Each of the robot's two disc brushes needs a carrier for its rubber splash skirt. It must float: as the bristles wear, the deck sinks and the carrier has to ride up 30 mm on it, under its own weight only. 100 a year.

Heights are above the floor with the deck raised, radii from the brush's axis, angles from straight outboard.
- Shroud: fixed, outer radius 150.
- Guide screws in the shroud: at ±50° and ±135°, height 93, shoulder 5.5 mm in diameter and 5 long, head 8.5.
- Rubber: a strip on the outside, top edge at 56, held by M4 screws at 0, ±70° and ±140°, height 50.
- Deck roller: above the shroud's edge, between 8° and 33° to one side or the other; nothing may rise over 107 there.
- The other brush's axis is 284 inboard, with the same carrier.

Expect constant splash.

A float that relies on its own weight has to be light and loose. I laser-cut a strip of 3 mm 5052, roll it to an inner radius of 151, 1 mm clear of the shroud, and powder-coat it. 3 mm also gives the five M4 threads about four turns.

Four upright slots, 6.1 wide and 35.5 high, hang on the 5.5 mm shoulders and allow the 30 mm of travel. The shoulders are 2 mm longer than the sheet is thick, so the heads never clamp it.

Between the guides the top edge stops at 72. Raised by 30 it reaches 102, under the deck roller. Only a tab about 27 wide rises to 103 at each guide, to hold its slot.

Two full rings of 154 mm outer radius would overlap at 284 mm centres. Each is therefore left open over 56° on the inboard side, which keeps them 12 mm apart.

The model, in CadQuery:

```python
"""Skirt ring. It hangs by four slots on the shroud's guide screws. On the floor it stands on its skirt, and takes no load off the brush."""

import cadquery as cq

DECK_R = 150
SKIRT_GAP = 28
SKIRT_Z = (32, 56)
SKIRT_SCREWS = (-140, -70, 0, 70, 140)
BAND_W = 12
RING_T = 3
RING_PLAY = 1
RING_TOP = 72
SKIRT_R, SKIRT_SCREW_Z = DECK_R + RING_PLAY + RING_T, SKIRT_Z[1] - BAND_W / 2
GUIDES, GUIDE_Z, GUIDE_D, SKIRT_FLOAT = (-135, -50, 50, 135), 93, 5.5, 30  # the skirt rides up as the bristles wear


def hoop(inside, t, z, middle, half):
    """Part of a ring about z, half degrees to each side of the direction middle."""
    return (
        cq.Workplane("XZ")
        .moveTo(inside, z[0])
        .rect(t, z[1] - z[0], centered=False)
        .revolve(2 * half, (0, 0, 0), (0, 1, 0))
        .rotate((0, 0, 0), (0, 0, 1), middle - half)
    )


top = GUIDE_Z + 10
slot = (
    cq.Workplane("YZ", origin=(DECK_R, 0, GUIDE_Z - SKIRT_FLOAT / 2))
    .slot2D(SKIRT_FLOAT + GUIDE_D, GUIDE_D + 0.6, 90)
    .extrude(8)
)
screw_hole = cq.Workplane("YZ", origin=(DECK_R, 0, SKIRT_SCREW_Z)).circle(4 / 2).extrude(8)

carrier = hoop(SKIRT_R - RING_T, RING_T, (SKIRT_Z[1] - BAND_W, top), 0, 180 - SKIRT_GAP)
for a, b in zip((-180, *GUIDES), (*GUIDES, 180)):  # a tab stays at each guide
    carrier = carrier.cut(hoop(DECK_R, 2 * RING_T, (RING_TOP, top), (a + b) / 2, (b - a) / 2 - 5))
for a in GUIDES:
    carrier = carrier.cut(slot.rotate((0, 0, 0), (0, 0, 1), a))
for a in SKIRT_SCREWS:
    carrier = carrier.cut(screw_hole.rotate((0, 0, 0), (0, 0, 1), a))

result = carrier
```
